Two of these, one ahead of the other, hold a 1.9 kg quadcopter off the floor, and together they must absorb a 100 mm drop, about 0.93 J each. Heights are from the floor and widths from the centreline. Each one holds two 3 mm skid rods, running fore and aft at ±73 mm with their axes 3 mm up. It meets the flat underside of the deck at 105 mm, where M3 screws come down from above at ±23 mm. Hanging electronics up to 53 mm wide must be able to pass between its legs, and a 5 mm cable bundle needs a tie point near the centreline, some 82 mm up. Indoor use; 20 a year.

The legs should spring, so I make the whole bow in one piece from 8 mm PA6 sheet, which is tough and has no layers to split. Routing suits a flat outline at 20 a year.

Each leg curves from the skid at 73 mm in to the screw at 23 mm. That offset lets it bend on landing. It is 4 mm wide at the foot and about 6.2 mm, measured square to the leg, at the crown, where bending is greatest. A 4 mm brace joins the crowns, so the spreading legs don't prise the pads off the deck. Its underside, at 88.5 mm, also takes the cable ties.

The pads are 8 mm square. Each has a 4 mm hole for a heat-set M3 insert, with 2 mm of nylon around it. At the foot, a 6 mm eye with a 3.2 mm hole takes the rod in glue, and its lowest point just touches the floor. Corners below the deck face have 2 mm fillets.

The part in build123d (millimetres):

```python
"""Landing bow. It lies flat, with the aircraft's height along y."""

from build123d import *

M3_CLEAR = 3.2
INSERT_D = 4
INSERT_HOLE = 5.5
DECK_UNDER = 105
BOW_T = 8
TRACK = 146
EYE_D = 6
BOW_OUTER = ((75, 3), (61.5, 61), (27, 100))
BOW_INNER = ((71, 3), (56.5, 60.5), (26, 93))
BRACE_HALF, BRACE_UNDER, BRACE_T = 15, 88.5, 4
BOW_PAD, BOW_BLEND = 8, 2
BOW_PAD_X = BOW_OUTER[-1][0] - BOW_PAD / 2


def pair(x, y):
    return [(-x, y), (x, y)]


def corners(sketch):
    """The vertices at which an outline turns sharply."""
    def heading(edge, vertex):
        return edge.tangent_at(0 if (edge @ 0 - Vector(vertex)).length < 1e-4 else 1)

    meeting = [(v, [e for e in sketch.edges() if v.distance_to(e) < 1e-4]) for v in sketch.vertices()]
    return [v for v, edges in meeting if len(edges) == 2 and heading(edges[0], v).cross(heading(edges[1], v)).length > 0.02]


peak, crotch = BOW_OUTER[-1], BOW_INNER[-1]
brace_top, eyes = BRACE_UNDER + BRACE_T, pair(TRACK / 2, EYE_D / 2)
with BuildPart() as bow:
    with BuildSketch() as side:
        with BuildLine():
            ThreePointArc(*BOW_OUTER)
            Polyline(peak, (peak[0], DECK_UNDER), (peak[0] - BOW_PAD, DECK_UNDER), (peak[0] - BOW_PAD, peak[1] - 2), (BRACE_HALF - 2, brace_top), (0, brace_top),
                     (0, BRACE_UNDER), (BRACE_HALF + 2, BRACE_UNDER), crotch)
            ThreePointArc(*BOW_INNER)
            Line(BOW_INNER[0], BOW_OUTER[0])
        make_face()
        with Locations(eyes[1]):
            Circle(EYE_D / 2)
        fillet([v for v in corners(side.sketch_local) if v.X > 1 and v.Y < DECK_UNDER - 1], BOW_BLEND)
        mirror(about=Plane.YZ)
    extrude(amount=BOW_T)
    with Locations(*eyes):
        Hole(M3_CLEAR / 2)
    with Locations(*[Pos(x, y, BOW_T / 2) * Rot(-90, 0, 0) for x, y in pair(BOW_PAD_X, DECK_UNDER)]):
        Hole(INSERT_D / 2, INSERT_HOLE)

result = bow.part
```
